This plate holds a saddle down on its clamp. Datum: midway between the rail centres with the saddle gripped, x along the rails, z up.

The rails are 7 mm round, at y = ±22. The plate is pulled down by two M5 bolts on the centre line, through half-barrel nuts 11.9 mm across and 11 mm long, whose axes lie across the plate at x = ±15.5, z = 6.5. The rear bolt leans up to 10° from upright, its foot to the rear.

Below, two cross-ties leave 15.5 mm free between them, with their tops at z = -5.5. Between them there is room down to z = -12. The rails lie in cheeks that begin at y = ±18.5 and end in lips at z = -2.2. Outside the rails, horns up to z = 0 leave gaps of 16.4 mm. With the rails out, the plate must close 4 mm further before it touches anything.

Each bolt pulls 5 kN, and the front one 7.1 kN with a rider far back. Rain and salt; 30,000 a year.

The bolts pull in the middle and the rails push at y = ±22, so the plate is a beam across the saddle: 5 kN × 22 mm = 110 N·m when tightened. A flat plate would have to be thick all over. I put a tapered rib underneath instead, 14 mm long and reaching down to z = -7. It makes the middle 13.5 mm deep. Even if the rib took everything, the stress would be 110,000/395 = 280 MPa.

The plate is forged 7075-T6, milled from both sides, tumbled and anodised. When the clamp shuts by 4 mm, the rib still clears the floor by 1 mm, and the wings, whose undersides start at z = 1.8, just reach the lips. The wings are 3 mm thick over the rails and thicken inward on a 35° slope; their 15.6 mm tips pass between the horns.

The nut seats are half round, cut with a 12 mm ball mill. The holes, 7 × 8 mm, let the bolts lean. The front hole's edge is the weak spot: at 7.1 kN I expect it to pass yield locally, by about 15%.

CAD program (CadQuery, mm):

```python
"""Top plate, drawn as it lies when the clamp is shut without rails.

With a saddle gripped, z = 16.5 here is z = 0 of the brief's datum.
"""

from math import acos, atan2, cos, degrees, hypot, radians, sin
import cadquery as cq


def step(point, length, angle):
    return (point[0] + length * cos(radians(angle)), point[1] + length * sin(radians(angle)))


EDGE = 1
BOLT_SLOT = 6
RAIL_D, RAIL_GAUGE = 7, 44  # standard round saddle rails
RAIL_Z, CLOSED = 20.5, 4  # rail centre; the empty clamp shuts this much further
LIP_Z = 18.3
PLATE_LOW = 15.5
PLATE_TOP = 23
CRADLE_L = 38
CRADLE_W = 56
BRIDGE_X = 10
CLAMP_DRAFT = 3
BLEND = 2
PLATE_CORNER = [(17.5, 10, 7), (11.5, 19.5, 4.5), (9.3, 25.5, -1.5), (5.8, 25.3, 2)]  # one quarter of the outline
PLATE_CROWN, PLATE_EDGE, PLATE_DRAFT = 170, 1.5, 5
HAUNCH = 35  # slope on which a wing thickens from its rail groove inward
SPINE, SPINE_TIP, SPINE_LOW = (14, 30, 4), (13, 11, 4), 9.5  # rib under the middle: length, width and corner radius at root and tip
SCOOP_AT, SCOOP_R, SCOOP_DEPTH = 27, 10, 1.2
NUT_X, NUT_Z, NUT_SEAT, NUT_L = 15.5, PLATE_TOP, 12, 11  # short, wide half barrels that bear close beside the bolts
NUT_HOLE, NUT_HOLE_X = (7, 8), 16  # a round-cornered hole in which a bolt can lean


def belt(circles):
    """The outline of a belt that runs round the circles, at the height of the lip."""
    pairs = list(zip(circles, circles[1:] + circles[:1]))
    normals = [degrees(atan2(b[1] - a[1], b[0] - a[0]) - acos((a[2] - b[2]) / hypot(b[0] - a[0], b[1] - a[1])))
               for a, b in pairs]
    outline = cq.Workplane("XY", origin=(0, 0, LIP_Z)).moveTo(*step(circles[0], circles[0][2], normals[0]))
    for (a, b), leave, after in zip(pairs, normals, normals[1:] + normals[:1]):
        wrap = (after - leave) % 360 - (360 if b[2] < 0 else 0)
        outline = (
            outline.lineTo(*step(b, b[2], leave))
            .threePointArc(step(b, b[2], leave + wrap / 2), step(b, b[2], leave + wrap))
        )
    return outline.close()


def rounded(length, width, radius):
    return cq.Sketch().rect(length, width).vertices().fillet(radius)


def plate_forging():
    half = PLATE_CORNER + [(-x, y, r) for x, y, r in PLATE_CORNER[::-1]]
    circles = half + [(-x, -y, r) for x, y, r in half]
    crown = (
        cq.Workplane("XZ", origin=(0, CRADLE_W, PLATE_TOP - PLATE_CROWN))
        .circle(PLATE_CROWN)
        .extrude(2 * CRADLE_W)
    )
    lower = (
        belt(circles)
        .extrude(LIP_Z - PLATE_LOW, taper=CLAMP_DRAFT)
        .mirror("XY", (0, 0, LIP_Z))
    )
    spine = (
        cq.Workplane("XY", origin=(0, 0, PLATE_LOW))
        .placeSketch(
            rounded(*SPINE),
            rounded(*SPINE_TIP).moved(cq.Location(cq.Vector(0, 0, SPINE_LOW - PLATE_LOW))),
        )
        .loft(ruled=True)
    )
    return (
        belt(circles)
        .extrude(6, taper=PLATE_DRAFT)
        .intersect(crown)
        .faces(">Z").edges().fillet(PLATE_EDGE)
        .union(lower)
        .faces("<Z").edges().fillet(EDGE)
        .union(spine)
        .faces("<Z").edges().fillet(EDGE)
        .edges(cq.selectors.BoxSelector(
            (-BRIDGE_X, -RAIL_GAUGE / 2, PLATE_LOW - 0.01),
            (BRIDGE_X, RAIL_GAUGE / 2, PLATE_LOW + 0.01),
        ))
        .fillet(BLEND)
    )


# undersides of the wings, and the rail grooves
rail = (RAIL_GAUGE / 2, RAIL_Z - CLOSED)
side_plane = cq.Workplane("YZ", origin=(-CRADLE_L, 0, 0))
groove = (
    side_plane.moveTo(*step(rail, -RAIL_D / 2, HAUNCH))
    .slot2D(2 * RAIL_D, RAIL_D, HAUNCH)
    .extrude(2 * CRADLE_L)
)
wing = (
    cq.Workplane("YZ", origin=(-CRADLE_L, 0, 0))
    .moveTo(RAIL_GAUGE / 2 + 5, LIP_Z - 5)
    .rect(10, 10)
    .extrude(2 * CRADLE_L)
    .union(groove)
)
plate = plate_forging().cut(wing).cut(wing.mirror("XZ"))

scoops = (
    cq.Workplane("YZ")
    .pushPoints([(side * SCOOP_AT, LIP_Z + SCOOP_DEPTH - SCOOP_R) for side in (1, -1)])
    .sphere(SCOOP_R)
)
plate = plate.cut(scoops)

for x in (NUT_X, -NUT_X):  # seats of the nuts
    seat = (
        cq.Workplane("XY", origin=(x, 0, NUT_Z))
        .moveTo(0, -(NUT_L + NUT_SEAT) / 2)
        .threePointArc(step((0, -NUT_L / 2), NUT_SEAT / 2, -45), (NUT_SEAT / 2, -NUT_L / 2))
        .lineTo(NUT_SEAT / 2, NUT_L / 2)
        .threePointArc(step((0, NUT_L / 2), NUT_SEAT / 2, 45), (0, (NUT_L + NUT_SEAT) / 2))
        .close()
        .revolve(360, (0, 0, 0), (0, 1, 0))
    )
    plate = plate.cut(seat)

# slots for the bolts
bolt_holes = (
    cq.Workplane("XY")
    .pushPoints([(NUT_HOLE_X, 0), (-NUT_HOLE_X, 0)])
    .placeSketch(rounded(*NUT_HOLE, BOLT_SLOT / 2))
    .extrude(NUT_Z)
)
result = plate.cut(bolt_holes)
```
